- Window of the navigation lamp in the nose of a drone's motor pod.
- Datum: motor axis, x outward, z = 0 at the pod's split.
- The pod's nose is rounded to radius 49 and is 42 mm wide, with 2 mm corners. The window should continue that surface.
- Seat: a cylindrical face of radius 46.5. From z = -0.6 to -4 it is open over the full 42 mm. From -4 to -14 the opening is 26 mm wide. Its floor at z = -14 has a pocket for the vestige of a mould's gate, centred at x = 47.1, y = 0: 5 mm across the nose, 2 mm along x and 0.8 mm deep.
- A gasket presses on the top edge at z = -0.6.
- White LEDs on a board at x = 40.5, about 1 W in all.
- Rain, sun, knocks from van doors and crates.
- Yearly need: 600.

Knocks rule out a brittle window, so this one is polycarbonate, coloured a translucent white to spread the light of separate LEDs. The grade must be UV-stabilised, as plain polycarbonate yellows and turns brittle in the sun.

It is a curved shell about 2.45 mm thick, between the seat's radius and the nose's 49 mm. The outside runs flush with the pod and gives crates no edge to catch. Seen from the front it is a tee. The upper band spans 42 mm and overlaps the housing by 8 mm on each side of the opening, which gives the adhesive its area. The lower part, 25.8 mm wide, fills the opening with 0.1 mm of play at each side and below.

At 600 a year a small mould pays, as milling a curved window would mean polishing every one. The near-even wall cools evenly, and the hollow face has no undercut, so a plain two-part mould releases it. The gate, 2.5 mm wide and 1 mm thick, goes in the middle of the bottom edge at x = 47.1, where the floor's pocket takes its vestige.

Polycarbonate cracks from a sharp notch when it is knocked, so the tee's two inner corners have a radius of 0.5 mm. Under a straight band, that radius would run 0.14 mm into the housing's square edges, and a chamfer mill can't follow those edges right up to the seat's wall. The band's underside therefore slopes up by 0.7 mm from y = ±15 to the corners, which clears the edges by 0.1 mm. The band still rests on the housing over the outer 6 mm of each side, and the adhesive must fill the wedge under the slope to keep rain out.

CAD program (build123d, mm):

```python
"""Lens."""

from math import sqrt
from build123d import *

CORNER = 3.5
SEAL_GAP = 1.2


def both_sides(points):
    return [(x, s * y) for x, y in points for s in (1, -1)]


POD_R = 38
POD_BOTTOM = 17
POD_SPLIT = SEAL_GAP / 2
NOSE_R = 49
NOSE_HALF = 21
NOSE_CORNER = 2
LENS_R, LENS_BAND, LENS_PLAY = 46.5, 4, 0.1
LENS_REST, LENS_RISE, LENS_FILLET = 15, 0.7, 0.5  # from y = 15 inward the band's underside rises, so that the tee's rounded inner corners clear the housing's edges
LAMP_HALF = 13
LAMP_FLOOR = 14
UP = (Align.CENTER, Align.CENTER, Align.MIN)
CUT = Mode.SUBTRACT


def outline(corners):
    """A face through corners (x, y), or (x, y, radius) where they are rounded."""
    with BuildSketch() as face:
        with BuildLine():
            Polyline(*[c[:2] for c in corners], close=True)
        make_face()
        for x, y, radius in (c for c in corners if len(c) > 2):
            fillet(face.vertices().sort_by_distance((x, y, 0))[0], radius)
    return face.sketch


def about_y(half):
    return half + [(-x, y, *r) for x, y, *r in reversed(half)]


def nearest(vertices, points):
    return [vertices.sort_by_distance((x, y, 0))[0] for x, y in points]


def layer(sketch, low, high, mode=Mode.ADD, plane=Plane.XY):
    """Extrudes a sketch from one height to another."""
    extrude(plane.offset(low) * sketch, amount=high - low, dir=plane.z_dir, mode=mode)


def level(z):
    return Plane.XY.offset(z)


def on_circle(radius, y):
    return sqrt(radius ** 2 - y ** 2)


def pod_body(nose=True):
    with BuildSketch() as face:
        if nose:
            Circle(NOSE_R)
            Rectangle(NOSE_R, 2 * NOSE_HALF, align=(Align.MIN, Align.CENTER), mode=Mode.INTERSECT)
        Circle(POD_R)
        if nose:
            fillet(nearest(face.vertices(), both_sides([(on_circle(POD_R, NOSE_HALF), NOSE_HALF)])), CORNER)
            fillet(nearest(face.vertices(), both_sides([(on_circle(NOSE_R, NOSE_HALF), NOSE_HALF)])), NOSE_CORNER)
    return face.sketch


band, foot = -LENS_BAND, LENS_PLAY - LAMP_FLOOR
with BuildPart() as lens:
    layer(pod_body(), -POD_BOTTOM, 0)
    with Locations(level(-POD_BOTTOM)):
        Cylinder(LENS_R + LENS_PLAY / 2, POD_BOTTOM, align=UP, mode=CUT)
    tee = [(LAMP_HALF - LENS_PLAY, foot), (LAMP_HALF - LENS_PLAY, band + LENS_RISE, LENS_FILLET), (LENS_REST, band), (NOSE_HALF, band), (NOSE_HALF, -POD_SPLIT)]
    layer(outline(about_y(tee)), 0, NOSE_R + 1, Mode.INTERSECT, Plane.YZ)

result = lens.part
```
